A positioner's zeroing pin needs a parking place behind the stand, where it must not work loose as the machine moves, and where its ground shank is covered against spatter and most of the dust. The pin lies level, with a shank 11.97 mm across and 55 mm long under a 16 mm head; the stand's steel rear wall is 10 mm thick and has an 18.5 mm hole for this part. The fitter pulls the pin out by hand, and 60 holders are needed a year.

A plain tube covers the shank: 45 mm of body behind the wall and a 10 mm spigot through it make up the pin's 55 mm. The 18 mm spigot drops into the 18.5 mm hole, and the 22 mm body gives a shoulder that sets the depth and a corner for the weld.

The bore is 12.2 mm, so the pin slides in with 0.23 mm of play, and a 1 mm chamfer guides it. Friction comes from an O-ring of 2 mm cord in a groove 15.2 mm across and 2.65 mm wide. The pin squeezes the cord to about 1.6 mm, or 19%, with no latch to work. The front end stays open, so fine dust can creep in round the tip.

It is turned from mild steel bar, which welds readily to the wall. The bore is masked when the stand is coated.

The part in OpenSCAD (millimetres):

```openscad
// Pin holder. An O-ring in its bore keeps the parked pin by friction.

$fn = 96;

LEAD_IN = 0.5;                  // chamfer round the outside of both ends
O_RING_GROOVE_W = 2.65;
O_RING_GROOVE_H = 1.6;
PLATE = 10;
PIN_D = 12;
HOLDER_D = 22;
HOLDER_L = 45;
HOLDER_SPIGOT_D = 18;
HOLDER_BORE = 12.2;
HOLDER_SEAL_Z = 38;
HOLDER_BORE_CHAMFER = 1;
HOLDER_GROOVE_D = PIN_D + 2 * O_RING_GROOVE_H;

module holder_section() {
    polygon([
        [HOLDER_BORE / 2, -PLATE],
        [HOLDER_SPIGOT_D / 2 - LEAD_IN, -PLATE],
        [HOLDER_SPIGOT_D / 2, -PLATE + LEAD_IN],
        [HOLDER_SPIGOT_D / 2, 0],
        [HOLDER_D / 2, 0],
        [HOLDER_D / 2, HOLDER_L - LEAD_IN],
        [HOLDER_D / 2 - LEAD_IN, HOLDER_L],
        [HOLDER_BORE / 2 + HOLDER_BORE_CHAMFER, HOLDER_L],
        [HOLDER_BORE / 2, HOLDER_L - HOLDER_BORE_CHAMFER]
    ]);
}

module holder() {
    rotate_extrude()
        difference() {
            holder_section();
            translate([0, HOLDER_SEAL_Z - O_RING_GROOVE_W / 2])
                square([HOLDER_GROOVE_D / 2, O_RING_GROOVE_W]);
        }
}

holder();
```
